A spring-applied brake squeezes a lined disc between two steel plates to hold a motor shaft. This is the disc's core.

1. Bought friction rings, 55 mm outside, 36 inside and 1 mm thick, are bonded to both faces.
2. The shaft's hub is a hexagon, 17 mm across flats, with corners turned down to 19 mm. The disc must slide on it freely, yet turn on it by no more than 5° in all.
3. Six spacers, 6 mm across, stand round the disc on a 31 mm radius. They are ground to suit the lined disc's thickness.
4. It holds 4.1 N m and spins at 3,000 rpm when released.
5. Condensation is possible, and the disc must never stick on its hub.
6. Quantity: 100 a year.

A flat plate is enough. At 55 mm across it backs the linings to their edge and stays 0.5 mm clear of the spacers, which begin at a radius of 28 mm.

The hexagon hole is 17.3 mm across flats. That is 0.15 mm a side, so the disc slides, and it turns 4.2° before the hub's corners catch. The corners act on a lever of about 3.9 mm, so 4.1 N m puts 4,100 / (6 × 3.9) = 175 N on each. A thickness of 2 mm gives them an edge to bear on, and the core weighs only about 34 g, which the motor has to speed up each time.

I choose stainless 304 because rust in the hexagon would make the disc drag. Outline and hole are laser-cut from sheet in one go. Ordinary laser work can stray by 0.1 mm, though, and a hole of 17.4 mm would let the disc turn 5.7°. The drawing must therefore hold the hexagon between 17.2 and 17.3 mm across flats, which still leaves at least 0.1 mm a side to slide. The thickness needs no grinding, since the spacers are matched to the lined disc.

The model, in FreeCAD:

```python
"""Brake disc."""

import math
import FreeCAD as App
import Part
from FreeCAD import Vector

DISC_D = 55
DISC_T = 2
HEX = 17
HEX_PLAY = 0.3


def hexagon(across_flats):
    r = across_flats / math.sqrt(3)
    return [Vector(r * math.cos(math.radians(a)), r * math.sin(math.radians(a)), 0) for a in range(0, 360, 60)]


disc = Part.makeCylinder(DISC_D / 2, DISC_T)

corners = hexagon(HEX + HEX_PLAY)
pocket = Part.Face(Part.makePolygon(corners + corners[:1])).extrude(Vector(0, 0, DISC_T))

result = disc.cut(pocket)
Part.show(result)
```
